Background: the intake wheel of a pool skimmer lifts out with its basket, and its gear must drop back onto a driving gear that stays on the motor. Design the driving gear. Distances are measured from the face of the motor's sealed nose, outward along the shaft.

1. Mating gear: 25 teeth, module 1.25, 20 degree pressure angle, face from 2 to 10 mm; centre distance 30 mm. It arrives from above, in any position.
2. Shaft: 3.98 mm across, ending at 8 mm, tapped M2 in its end.
3. A cross pin, 1.5 mm thick and 12 long, passes through the shaft at 1.8 mm and takes the torque.
4. Torque 0.15 N m, with 0.3 at a jam; 85 rpm.
5. It runs in chlorinated water without grease.
6. 20,000 pieces a year.

A centre distance of 30 mm at module 1.25 asks for 48 teeth in all, so this gear has 23. Acetal runs wet and ungreased, and moulding gives the teeth without cutting. Chlorine attacks it in time, so it is a wearing part.

At the 14.4 mm pitch radius a jam loads a tooth with 0.3 / 0.0144 = 21 N. At the tip of a tooth 2.8 mm high, 8 mm wide and 1.7 mm thick at its foot, that makes 6 x 21 x 2.8 / (8 x 1.7 x 1.7) = 15 MPa, a quarter of what acetal yields at.

The teeth are thin so that the mating gear can drop in. With a backlash of 0.3 mm the tips of both gears would be flat and 0.7 mm wide, at a pitch of 4.3 mm, so in about 2 x 0.7 / 4.3 = a third of all positions tip would land on tip, and the mating gear would stop up to 15.6 + 16.9 - 30 = 2.5 mm too high. The teeth are therefore thinned by 0.75 mm, half of a backlash of 1.5 mm, and run to tips less than 0.1 mm wide. The mating gear's designer is asked to thin its teeth by 0.75 mm too; if they kept their wide tips, about (0.1 + 0.7) / 4.3 = a fifth of all positions would still be blocked. Beside the tips the flanks are steep, and turn the free intake wheel aside as it comes down. The wheel gets 5.5 degrees of play, which does a paddle wheel no harm.

With both gears thinned, tip can still land on tip in at most 2 x 0.1 / 4.3 = a twentieth of all positions. Whoever puts the basket back must then turn the intake wheel by hand, less than 1 degree, until it drops in, and the product's instructions must say so.

The cross pin lies in a slot across a hub that reaches to 0.5 mm from the nose. The torque thus goes through the pin, and the bore needs no press fit. The shaft's end bears on a 2 mm web, and an M2 screw through the web holds the gear on. Between hub and rim the wheel is cored to a 2.5 mm web, so it cools evenly and stays round.

The model, in build123d:

```python
"""Pinion. z = 0 is the toothed wheel's face toward the motor, 2 mm out from the nose, and z runs outward; the shaft's cross pin lies in a slot of the hub."""

import math
from build123d import *

WALL = 2.5
DRAFT = 1
LEAST_DRAFT = 0.53
INSIDE_R = WALL / 2
SHAFT = 4
INTAKE_SHAFT_OUT = 8
JOURNAL = 10
MODULE = 1.25
PINION_TEETH = 23
GEAR_W = 8
GEAR_Y = 157
BACKLASH = 1.5  # half of it is taken off these teeth, and half is asked of the mating gear's; tips under 0.1 wide seldom land on each other
CROSS_PIN, CROSS_PIN_L, CROSS_PIN_OUT = 1.5, 12, 1.8  # drives the pinion; it lies so far out from the nose
INTAKE_Y = 167
DOWN = (Align.CENTER, Align.CENTER, Align.MAX)


def sin(angle):
    return math.sin(math.radians(angle))


def cos(angle):
    return math.cos(math.radians(angle))


def tan(angle):
    return math.tan(math.radians(angle))


def polar(radius, angle):
    return radius * cos(angle), radius * sin(angle)


def outline(corners, plane=Plane.XY):
    """A sketch through corners (u, v), or (u, v, radius) where they are round."""
    if sum(a[0] * b[1] - a[1] * b[0] for a, b in zip(corners, [*corners[1:], corners[0]])) < 0:
        corners = corners[::-1]
    with BuildSketch(plane) as sketch:
        Polygon(*[c[:2] for c in corners], align=None)
        for corner in corners:
            if len(corner) > 2:
                fillet(sketch.vertices().sort_by_distance((*corner[:2], 0))[0], corner[2])
    return sketch.sketch


def oblong(u0, u1, v0, v1, radius, plane=Plane.XY):
    with BuildSketch(plane) as sketch:
        with Locations(((u0 + u1) / 2, (v0 + v1) / 2)):
            if radius > 0:
                RectangleRounded(abs(u1 - u0), abs(v1 - v0), radius)
            else:
                Rectangle(abs(u1 - u0), abs(v1 - v0))
    return sketch.sketch


def slot(length, width, plane=Plane.XY):
    with BuildSketch(plane) as sketch:
        SlotOverall(length, width)
    return sketch.sketch


def level(z):
    """The largest level face at that height."""
    return faces().filter_by(Plane.XY).filter_by_position(Axis.Z, z - 0.01, z + 0.01).sort_by(SortBy.AREA)[-1]


def drawn(sketch, start, end, draft=DRAFT, mode=Mode.ADD, plane=Plane.XY, at=((0, 0),), root=0, tip=0):
    """A pad or pocket that has the sketch's size at start, and narrows by the draft on its way to end; one at each shift.
    root: the radius with which it runs into the wall that it stands on; tip: the radius of the edges at its end."""
    with BuildPart() as feature:
        extrude(sketch, amount=abs(end - start), taper=draft)
        if tip:
            fillet(feature.faces().sort_by(Axis.Z)[-1].edges(), tip)
        if root:
            foot = sketch.bounding_box()
            with Locations(foot.center()):
                Box(foot.size.X + 4 * root, foot.size.Y + 4 * root, 1, align=DOWN)
            fillet(level(0).inner_wires()[0].edges(), root)
            with Locations(foot.center()):
                Box(foot.size.X + 4 * root, foot.size.Y + 4 * root, 1, align=DOWN, mode=Mode.SUBTRACT)
        if end < start:
            mirror(about=Plane.XY, mode=Mode.REPLACE)
    with Locations(*[Pos(*shift) * plane.offset(start).location for shift in at]):
        add(feature.part, mode=mode)


def pad(u0, u1, v0, v1, radius, start, end, draft=DRAFT, mode=Mode.ADD, plane=Plane.XY, at=((0, 0),), root=0, tip=0):
    drawn(oblong(u0, u1, v0, v1, radius), start, end, draft, mode, plane, at, root, tip)


def turned(profile, places=((0, 0, 0),), mode=Mode.ADD):
    """A round feature from its half section (radius, height), at each of the places."""
    with BuildPart() as feature:
        revolve(outline(profile, Plane.XZ), Axis.Z)
    with Locations(*places):
        add(feature.part, mode=mode)


def post(d, start, end, places, draft=DRAFT, mode=Mode.ADD, root=0):
    """A round boss or hole that is d across at end, and widens by the draft toward start; root: the radius there."""
    r, sunk = d / 2 + abs(end - start) * tan(draft), start + math.copysign(0.2, start - end)
    foot = [(0, sunk), (r + root, sunk), (r + root, start), (r, start, root)] if root else [(0, start), (r, start)]
    turned([*foot, (d / 2, end), (0, end)], places, mode)


def pin(d, start, end, places=((0, 0, 0),)):
    post(d, start, end, places, 0)


def gear_body(teeth):
    """Involute teeth on a cored wheel; a tooth points along x, the web lies on z = 0."""
    pitch = MODULE * teeth / 2
    base, tip, root = pitch * cos(20), pitch + MODULE, pitch - 1.25 * MODULE

    def half_angle(r):
        lean = math.acos(min(base / r, 1))
        return math.degrees((math.pi * MODULE / 2 - BACKLASH / 2) / (2 * pitch) + tan(20) - math.radians(20) - math.tan(lean) + lean)

    with BuildSketch() as wheel:
        with BuildLine():
            for k in range(teeth):
                at, step = k * 360 / teeth, 360 / teeth
                rise, fall = ([polar(r, at + way * half_angle(r)) for r in (base, pitch, tip)] for way in (-1, 1))
                feet = [polar(root, at - half_angle(base) - 0.6), polar(root, at + half_angle(base) + 0.6), polar(root, at + step - half_angle(base) - 0.6)]
                Line(feet[0], rise[0]), ThreePointArc(*rise), Line(rise[2], fall[2]), ThreePointArc(*fall[::-1]), Polyline(fall[0], feet[1], feet[2])
        make_face()
    extrude(wheel.sketch, amount=GEAR_W)
    turned([(JOURNAL / 2 + 0.1, WALL, INSIDE_R), (root - 2.2, WALL, INSIDE_R), (root - 2, GEAR_W), (JOURNAL / 2, GEAR_W)], mode=Mode.SUBTRACT)


PINION_SEAT = GEAR_Y + GEAR_W - INTAKE_Y + INTAKE_SHAFT_OUT  # where the shaft's end bears

hub, bed = -1.5, GEAR_Y + GEAR_W - INTAKE_Y + CROSS_PIN_OUT + CROSS_PIN / 2 + 0.2
with BuildPart() as pinion:
    gear_body(PINION_TEETH)
    post(JOURNAL - 1.5, 0, hub, [(0, 0)])
    drawn(slot(CROSS_PIN_L + 3.4, CROSS_PIN + 4), 0, hub)
    with BuildPart(mode=Mode.SUBTRACT):
        post(SHAFT + 0.02, hub, PINION_SEAT, [(0, 0)], LEAST_DRAFT)
        pad(-CROSS_PIN_L / 2 - 0.2, CROSS_PIN_L / 2 + 0.2, -CROSS_PIN / 2 - 0.03, CROSS_PIN / 2 + 0.03, 0, hub, bed, 0)
        pin(2.2, PINION_SEAT, GEAR_W)

result = pinion.part
```
